- Centres a small gripper on a robot's adapter plate; two per gripper, on diagonal screws.
- Datum: the joint between gripper and adapter.
- Seats: 6.00 mm in diameter on both sides, 2.85 mm deep in the gripper. The adapter's takes the 2.5 mm that must stand proud.
- An M4 screw passes through the middle.
- Load: sideways knocks when the gripper hits something; the screws clamp the joint.
- Grippers are hired out and remounted often, by hand and sometimes in damp stores. The piece must go in without tools and come out again.
- 6,000 a year.

Frequent refitting by hand rules out a press fit. The sleeve is 5.98 mm in diameter, a slip fit with 0.02 mm play in its seats, and both ends have a 30° lead-in 0.6 mm long. The ends are alike, so it can't go in the wrong way round.

Its length is the depth of the gripper's seat plus what must stand proud: 2.85 + 2.5 = 5.35 mm. The adapter's seat must be deeper than 2.5 mm; at 3 mm it leaves 0.5 mm of room at the sleeve's end. Without that room, a sleeve slightly too long would hold the joint open, and the screws would clamp the sleeves instead of the joint. The bore is 4.1 mm, just enough for the M4 screw, which leaves the thickest wall possible, 0.94 mm, against sideways knocks.

Stainless 303 doesn't rust in a damp store and turns cleanly. It is a plain ring, so the lathe makes it from bar.

The part in build123d (millimetres):

```python
"""Mounting sleeve. Z = 0 is its end in the adapter; the joint with the gripper lies at Z = 2.5."""

from math import radians, tan
from build123d import *

SEAL_LEAD_ANGLE = 30
MOUNT_SLEEVE_D = 6
MOUNT_SLEEVE_BORE = 4.1
MOUNT_SLEEVE_LENGTH = 5.35
SLEEVE_PLAY = 0.02
SLEEVE_LEAD_IN = 0.6


def outline(corners, plane=Plane.XY):
    with BuildSketch() as sketch:
        Polygon(*[c[:2] for c in corners], align=None)
        for x, y, radius in (c for c in corners if len(c) > 2 and c[2]):
            fillet(sketch.vertices().sort_by_distance((x, y, 0))[0], radius)
    return plane * sketch.sketch


def turned(corners):
    with BuildPart() as part:
        revolve(outline(corners, Plane.XZ), Axis.Z)
    return part.part


d = MOUNT_SLEEVE_D - SLEEVE_PLAY
bore = MOUNT_SLEEVE_BORE
length = MOUNT_SLEEVE_LENGTH

r = d / 2
end_r = r - SLEEVE_LEAD_IN * tan(radians(SEAL_LEAD_ANGLE))

result = turned([(bore / 2, 0), (end_r, 0), (r, SLEEVE_LEAD_IN), (r, length - SLEEVE_LEAD_IN), (end_r, length), (bore / 2, length)])
```
